This box takes air from a blower below and leads it to the back of an H13 filter on its front. Outside it is air that has already been filtered, at some 160 Pa less, so any leak spoils the result.

Datum: on the deck it stands on, at the cabinet's middle, in the plane of the box's front.
- The deck's air port is 170 wide and 90 deep, centred 205 to the right and 52.5 back. Four nuts, 8.7 across and 2 high, stand on 196 x 60 about a point 10 nearer the front.
- The filter's seat frame, 710 square with 20 flanges, goes in from behind against the front. Its centre is 510 up.
- Round the filter, posts 10 across stand 325 from that centre on all four sides. Outside them, clamp feet rest on the box's front, between 346 and 349 from the centre.
- A flat back plate closes the box 105 behind the front.

300 a year.

Tightness comes first, so I want few seams. One blank of 1.0 stainless 304 gives the front and all four walls; after folding, the piece itself has only its four corners left to weld tight.

The box is 720 wide, 5 more than the seat frame on each side. It is 900 high: the frame's top edge stands at 510 + 355 = 865 above the deck.

The front window is 676 square, 338 from the filter's centre. That edge lies 8 outside the posts, which reach 330, and 8 inside the clamp feet, which begin at 346. So the posts stand on the stiff frame and the feet land on the box.

The slot in the bottom wall is 90 deep like the port but 214 wide. The nuts' outer edges lie 102 from the port's middle, so the bottom lies flat on the deck with 5 to spare at each end.

The model, in CadQuery:

```python
"""Pressure box. The origin is the middle of the front's outer face, 450 above the deck; y is up and z points out of the front."""

import cadquery as cq

T = 1
FIT = 0.2  # gap at a corner
BOX_W, BOX_H, BOX_DEEP, HEPA_RISE = 720, 900, 105, 60  # pressure box, and the filter above its middle
BOX_WINDOW = 676
SCROLL_RIGHT = 190
OUTLET_L = 170
OUTLET_END = 22
OUTLET_X = SCROLL_RIGHT - OUTLET_L / 2
DECK_PORT = 90
FAN_X = 100
LOW = (True, True, False)


def channel(length, w, h, t):
    """A channel along y with its web on z = 0 and its legs up."""
    inside = (
        cq.Workplane("XY", origin=(0, 0, t))
        .box(w - 2 * t, length, h, centered=LOW)
        .edges("|Y and <Z")
        .fillet(t)
    )
    return (
        cq.Workplane("XY")
        .box(w, length, h, centered=LOW)
        .edges("|Y and <Z")
        .fillet(2 * t)
        .cut(inside)
    )


def tray(l, w, h, t):
    """A pan on z = 0 with four walls folded up; they meet corner to corner, for welding, over a square relief."""
    straight = h - 2 * t
    walls = cq.Workplane("XY", origin=(0, 0, 2 * t))
    side_walls = walls.rarray(l - t, 1, 2, 1).box(t, w - 2 * t - FIT, straight, centered=LOW)
    end_walls = walls.rarray(1, w - t, 1, 2).box(l - 2 * t - FIT, t, straight, centered=LOW)
    return (
        channel(w - 4 * t, l, h, t)
        .union(channel(l - 4 * t, w, h, t).rotate((0, 0, 0), (0, 0, 1), 90))
        .union(side_walls)
        .union(end_walls)
    )


def window(w, h, at=(0, 0, 0), plane="XY", r=2, reach=5):
    """An oblong cut-out through the sheet that lies at the plane."""
    opening = cq.Sketch().rect(w, h).vertices().fillet(r)
    return cq.Workplane(plane, origin=at).placeSketch(opening).extrude(reach, both=True)


box = (
    tray(BOX_W, BOX_H, BOX_DEEP, T)
    .rotate((0, 0, 0), (0, 1, 0), 180)
    .cut(window(BOX_WINDOW, BOX_WINDOW, (0, HEPA_RISE, 0)))
    .cut(window(OUTLET_L + 2 * OUTLET_END, DECK_PORT, (FAN_X + OUTLET_X, -BOX_H / 2, -BOX_DEEP / 2), "XZ"))
)

result = box
```
